How does the controller know which of 36 prize holders is at the front? By a disc under the ring's hub that passes through an optical fork. Please design it, with the hub's axis and underside as datum.

- Fixing: two M3 threads in the hub's underside, 27 mm either side of the axis.
- Inside it, a drive collar of 37 mm diameter and a 1 mm friction washer of 36 mm press on the hub. The collar can slip against the disc.
- The fork is open from 39 to 47 mm radius. Its gap is 5 mm, centred 0.5 mm below the hub.
- It must mark all 36 positions, 10 degrees apart, and one home position at 90 degrees to the screws.

The ring turns at 6 rpm, indoors. 500 a year.

One sensor has to give both count and home, so the disc carries 36 slots: 35 are 3 mm wide and the home slot is 6 mm. At steady speed the controller tells them apart by time: 3 mm at 41 mm radius and 6 rpm passes in about 0.12 s.

It is 1 mm DC01, laser cut, tumbled and zinc plated. Against the hub, that thickness runs in the middle of the fork with 2 mm on either side. The diameter of 90 mm leaves 2 mm to the fork's root, and slots 7 mm deep reach in to 38 mm, 1 mm past its mouth.

The bore is 39 mm, 1 mm clear of the slipping collar. Two 3.4 mm holes take the screws. Beside the wide slot the teeth are still at least 2 mm across.

CAD program (CadQuery, mm):

```python
"""Index disc. One slot for each clip; the wide one is home. z = 0 is the disc's lower face; the hub's underside lies at z = 1."""

import cadquery as cq

THIN = 1
CLEAR = {3: 3.4, 4: 4.5, 5: 5.5, 6: 6.6}
COLLAR_D = 37
HUB_PCR = 27
INDEX_R = 45
INDEX_SLOT = (7, 3)
CLIPS = 36

disc = (
    cq.Workplane("XY")
    .circle(INDEX_R)
    .circle(COLLAR_D / 2 + 1)
    .polarArray(HUB_PCR, 0, 360, 2)
    .circle(CLEAR[3] / 2)
    .extrude(THIN)
)

slots = (
    cq.Workplane("XY")
    .polarArray(INDEX_R, 0, 360, CLIPS)
    .rect(2 * INDEX_SLOT[0], INDEX_SLOT[1])
    .extrude(THIN)
)

home = (
    cq.Workplane("XY")
    .center(0, INDEX_R)
    .rect(2 * INDEX_SLOT[1], 2 * INDEX_SLOT[0])
    .extrude(THIN)
)

result = disc.cut(slots).cut(home)
```
